In the upper jaw of a press's welded steel C-frame, one plate holds the whole press unit, whose pull lifts it with 9.8 kN and peaks of 20 kN. It fits between side plates 364.6 mm apart, from the front cover's edge 80 mm ahead of the ram axis to the throat plate 150 mm behind it. About that axis, a housing with a 148 mm spigot, 6 mm high, comes down from above, with eight M8 threads in its foot on a 130 mm circle, the first 22.5 degrees from the cross line, and a hole for an 8 mm pin 65 mm behind the axis; from below comes a nose with a 112 mm pilot that passes through into the housing, and a 155 mm flange with four M8 screws on the same circle at 45 degrees, for 150 presses a year.

This plate sets where the ram stands and which way it points. It is flame-cut from S235 and welded in; bore, recess and the underside, where the nose's flange seats, are machined after stress relief, the bore square to the bed and both seats parallel to it, because welding would pull finished seats out of line.

A recess 148 mm across and 4 mm deep centres the housing, and a pin hole sets its angle. The 112 mm bore takes the nose's pilot.

The housing's screws go in from below. Their 8 mm heads lie above the nose's flange, so they are sunk 9 mm. The nose's four threads, 16 mm deep, sit between them.

The plate is 49 mm thick, 45 mm in the recess. The bore leaves 229.5 - 112 = 117.5 mm of width at the axis. As a simple beam it sees 20,000 x 364.6 / 4 / (117.5 x 45² / 6) = 46 MPa, about a fifth of yield.

The part in OpenSCAD (millimetres):

```openscad
// Head plate.

$fn = 192;

eps = 0.01;

frame_w = 390;
frame_front = 60;
side_t = 12.7;
inner_w = frame_w - 2 * side_t;
throat = 150;
axis_y = 200;
throat_y = axis_y + throat;
chin_r = 60;
head_t = 45;
head_seat = 4;  // a recess centres the housing
head_seat_d = 148;
cover_end = frame_front + chin_r;
seam = 0.5;
pilot_d = 112;
unit_circle = 130;
unit_screws = 8;
unit_clear = 9;  // M8
unit_sink = [14, 9];  // diameter, depth
nose_d = 8;
nose_pitch = 1.25;
nose_core = 6.8;
nose_thread = 16;
pin_d = 8;
pin_depth = 12;

front = cover_end + seam;

// A hole from z = 0 downwards, open at the top.
module drill(d, depth) {
    translate([0, 0, -depth])
        cylinder(d = d, h = depth + eps);
}

// Blind thread, with the core hole three pitches deeper.
module tap(d, core, pitch, depth) {
    drill(d, depth);
    drill(core, depth + 3 * pitch);
}

module spots(d, angles) {
    for (a = angles)
        rotate([0, 0, a])
            translate([d / 2, 0, 0])
                children();
}

module under() {
    translate([0, 0, -head_t])
        rotate([180, 0, 0])
            children();
}

unit_holes = [for (i = [0 : unit_screws - 1]) (i + 0.5) * 360 / unit_screws];
nose_holes = [45 : 90 : 315];

difference() {
    translate([-inner_w / 2, front - axis_y, -head_t])
        cube([inner_w, throat_y - front, head_t + head_seat]);

    // H7, the housing's seat
    translate([0, 0, head_seat])
        drill(head_seat_d, head_seat);

    drill(pilot_d, head_t + eps);

    spots(unit_circle, unit_holes)
        drill(unit_clear, head_t + eps);

    // the housing's screws lie under the nose's flange
    under()
        spots(unit_circle, unit_holes)
            drill(unit_sink[0], unit_sink[1]);

    under()
        spots(unit_circle, nose_holes)
            tap(nose_d, nose_core, nose_pitch, nose_thread);

    // housing pin
    translate([0, unit_circle / 2, 0])
        drill(pin_d, pin_depth);
}
```
